- Swings with a 14 mm cross shaft and moves one side of a breaker's carriage in and out.
- Datum: the shaft's axis. Sizes in mm.
- The carriage has a 12 mm pin, which travels along a level line 36 below the axis. It goes from 3 in front of the axis (breaker connected) to 58 in front (disconnected).
- Between carriage plate and cradle wall there are 4.3. The carriage plate's edge keeps 10 away from the axis.
- A fixed guide stands in that gap, from 71 in front of the axis onward.
- Worst load: a short circuit throws the connected breaker forward with 5.4 kN. Each cam holds half, 2.7 kN, at its pin.
- The joint with the shaft must pass 2.7 kN × 36 mm = 97 N·m. The shaft is 42CrMo4, hardened and tempered.
- Left and right sides need one each: 6,000 a year, greased.

The pin runs straight while the cam turns, so its distance from the shaft grows from 36.1 to 68.3 mm. A fork with an open slot allows that, over a swing of 53°.

It is laser-cut from 3 mm S355, which leaves 1.3 mm of the gap free. The pin touches the slot's straight side along a line, where a short circuit presses with 0.418 × √(2,700 × 210,000 / (3 × 6)) = 2,350 MPa (Hertz). The steel yields there until a strip 2,700 / (3 × 3 × 355) = 0.8 mm wide carries the load. That dent is less than 0.02 mm deep and does no harm in a slot with 0.2 mm of play. Bore and hub leave a ring 6 mm wide for the weld to the shaft, which passes the torque without a key. The weld is a 3 mm fillet all round, on the carriage side only, since the cam runs 0.5 mm from the wall. With a throat of 2.1 mm it bears 97,000 / (7 × 44 × 2.1) = 150 MPa. The shaft must be preheated to about 250 °C and cool slowly, or its steel cracks beside the weld. The outline is symmetrical, so one blank serves both sides.

- **Slot.** It is 12.2 mm wide. Its round end lies just behind the connected pin, so the short-circuit load acts at the root of the prong and hardly bends it.
- **Prongs.** They taper from 7.4 to 5.4 mm, because further out they only move the carriage.
- **Length.** The prongs still guide the pin when disconnected, and the tip then stays 4 mm clear of the guide.

The part in build123d (millimetres):

```python
"""Racking cam. A fork along +x that draws a pin of the carriage."""

import math
from build123d import *

P = Vector


def polar(radius, angle):
    return P(radius, 0).rotate(Axis.Z, angle)


def heading(way):
    return math.degrees(math.atan2(way.Y, way.X))


PLATE = 3  # steel plates
RACK_TRAVEL = 55
CROSS_AT = P(165, 139)
CROSS_D = 14
CAM_PIN_D = 12
CAM_PIN_AT = P(162, 103)
CAM_REACH = CAM_PIN_AT - P(RACK_TRAVEL, 0) - CROSS_AT


def discs(points, d):
    with BuildSketch(mode=Mode.PRIVATE) as sketch:
        with Locations(*points):
            Circle(d / 2)
    return sketch.sketch


def disc(d, at=(0, 0)):
    return discs([at], d)


def lever(*eyes):
    """Circles (centre, radius), each joined to the next by its two tangents."""
    with BuildSketch(mode=Mode.PRIVATE) as sketch:
        for (a, ra), (b, rb) in zip(eyes, eyes[1:]):
            a, b = P(a), P(b)
            way, spread = heading(b - a), math.degrees(math.acos((ra - rb) / (b - a).length))
            with BuildLine():
                ThreePointArc(*(a + polar(ra, way + t) for t in (spread, 180, -spread)))
                Line(a + polar(ra, way - spread), b + polar(rb, way - spread))
                ThreePointArc(*(b + polar(rb, way + t) for t in (-spread, 0, spread)))
                Line(b + polar(rb, way + spread), a + polar(ra, way + spread))
            make_face()
    return sketch.sketch


def slot(a, b, width):
    return lever((a, width / 2), (b, width / 2))


def pad(plane, sketch, a, b, draft, mode, r=0):
    start, way = plane.offset(a), plane.z_dir * math.copysign(1, b - a)
    if not draft:
        extrude(start * sketch, abs(b - a), dir=way, mode=mode)
        return
    faces = [f if f.normal_at().Z > 0 else -f for f in (sketch if b > a else sketch.mirror(Plane.XZ)).faces()]
    solids = [Solid.extrude_taper(f, (0, 0, abs(b - a)), draft) for f in faces]
    if r:
        solids = [s.fillet(r, s.faces().sort_by(Axis.Z)[-1].edges()) for s in solids]
    add([Plane(start.origin, start.x_dir, way) * s for s in solids], mode=mode)


def pad_z(sketch, a, b, draft=0, r=0):
    pad(Plane.XY, sketch, a, b, draft, Mode.ADD, r)


def cut_z(sketch, a, b, draft=0, r=0):
    pad(Plane.XY, sketch, a, b, draft, Mode.SUBTRACT, r)


def blank(sketch, t, *openings):
    """A flat piece on z = 0 with its holes."""
    pad_z(sketch, 0, t)
    for opening in openings:
        cut_z(opening, 0, t)


near, far = (CAM_PIN_AT - CROSS_AT).length, CAM_REACH.length
with BuildPart() as part:
    blank(lever(((0, 0), 13), ((near, 0), 13.5), ((far - 3, 0), 11.5)), PLATE, disc(CROSS_D), slot((near - 0.5, 0), (far + 20, 0), CAM_PIN_D + 0.2))

result = part.part
```
